- Fixed half of the folding joint for a drone's nose or tail arm, which hangs down when folded.
- Datum: the hinge pin's station on the arm's axis, z outward.
- Root: held in a 36 mm clamp bore from z = −91.8 to −47.3, with a 4 mm dowel from below at z = −69.5. The canopy's face is at z = −40.
- Pin: 6 mm, 28 mm long, across the arm, 13 mm below the axis.
- Arm's tongue: 18.8 mm thick with a 0.5 mm washer each side. It swings 90° down; open, the arm's shoulder stops at z = 10.
- Lock sleeve: 43 mm bore, sliding over the joint from the arm's side. Its mouth has a 12° cone, 6 mm long, that must seat with the mouth at z = −22.
- A 13 mm bundle of leads and hose passes through; a 32 mm bung closes the root.
- Load: 255 N upward, 474 mm out from the pin. Wet, dusty.
- 500 a year.

Nearly every face here is round about one axis, so I turn the fork from 7075 bar, then mill the slot and ream the pin hole through both cheeks in one pass.

The 36 mm shank is bored to 32 mm for the bung and leads. At the clamp's edge the moment is 255 N × 521 mm = 133 N·m, and the 2 mm wall sees 77 MPa.

Under the sleeve the fork is 42.8 mm across, 0.2 mm under its bore, so it slides freely. It grips only on the 12° cone, which centres the sleeve and takes up the play. A 52 mm ring stands behind the cone.

The slot is 20 mm wide, leaving 0.2 mm over tongue and washers. Its floor lies at z = −8.5, where the tongue comes to rest after 90°, so no separate stop is needed. The bore narrows to 26 mm at the cheeks, which keeps them thick round the pin. That leaves a 3 mm lip: without a drain, water that enters while the arm is folded would stand up to 3 mm deep in the closed shank, over the dowel's hole, and could seep past the dowel into the canopy. So a 4 mm hole, drilled from below through the ring at z = −31 into the 32 mm bore, lets it out in front of the canopy.

The part in CadQuery (millimetres):

```python
"""End fork."""

import math
import cadquery as cq


def tan(a):
    return math.tan(math.radians(a))


PIN_OFF = 13
PIN_D = 6
KNUCKLE_D, KNUCKLE_PLAY, RING_D, SHANK_D = 43, 0.1, 52, 36
FORK_PLAY, TAPER_AT, TAPER_L, TAPER_ANGLE = 0.2, -22, 6, 12  # the sleeve runs freely over the fork and wedges on its cone
STUB = 40
SHANK_L, SHOULDER, RING_AT = 52, 10, -23
SLOT_W = 20
FORK_BORE = 26
SHANK_BORE = 32
FORK_DRAIN_AT, FORK_DRAIN_D = -31, 4  # through the ring, outside the canopy
ROOT_MID = -29.5
END_FOLD = 90

KNUCKLE_R, FORK_R = (KNUCKLE_D - KNUCKLE_PLAY) / 2, (KNUCKLE_D - FORK_PLAY) / 2
TAPER_R = KNUCKLE_D / 2 + TAPER_L * tan(TAPER_ANGLE)


def slot_floor(fold):
    """The folded tongue lies against the floor of the fork's slot."""
    return -round((KNUCKLE_R - PIN_OFF) * tan(fold / 2) + 0.02, 2)


def fork_profile(stub):
    """From the root to the tip."""
    root, ring, r, shank = -stub - SHANK_L, 1 - stub, RING_D / 2, SHANK_D / 2
    seat = [(TAPER_R, RING_AT), (TAPER_R, TAPER_AT), (FORK_R, TAPER_AT + (TAPER_R - FORK_R) / tan(TAPER_ANGLE))]
    return [(shank - 0.5, root), (shank, root + 0.5), (shank, ring), (r - 1, ring), (r, ring + 1), (r, RING_AT - 1.5), (r - 1.5, RING_AT), *seat, (FORK_R, SHOULDER - 2.5), (16.5, SHOULDER)]


root, floor = -STUB - SHANK_L, slot_floor(END_FOLD)
bore = [(FORK_BORE / 2, SHOULDER), (FORK_BORE / 2, RING_AT), (SHANK_BORE / 2, RING_AT), (SHANK_BORE / 2, root)]

body = cq.Workplane("XZ").polyline([*fork_profile(STUB), *bore]).close().revolve(360, (0, 0, 0), (0, 1, 0))
slot = cq.Workplane("XY", origin=(0, 0, floor)).rect(60, SLOT_W).extrude(20 - floor)
pin = cq.Workplane("XZ", origin=(-PIN_OFF, 0, 0)).circle((PIN_D + 0.05) / 2).extrude(20, both=True)
key = cq.Workplane("YZ", origin=(-SHANK_D / 2, 0, ROOT_MID - STUB)).circle(4.1 / 2).extrude(5)
# from below into the shank's bore, which lies 3 mm deeper than the cheeks'
drain = cq.Workplane("YZ", origin=(-RING_D / 2, 0, FORK_DRAIN_AT)).circle(FORK_DRAIN_D / 2).extrude(12)

result = body.cut(slot).cut(pin).cut(key).cut(drain)
```
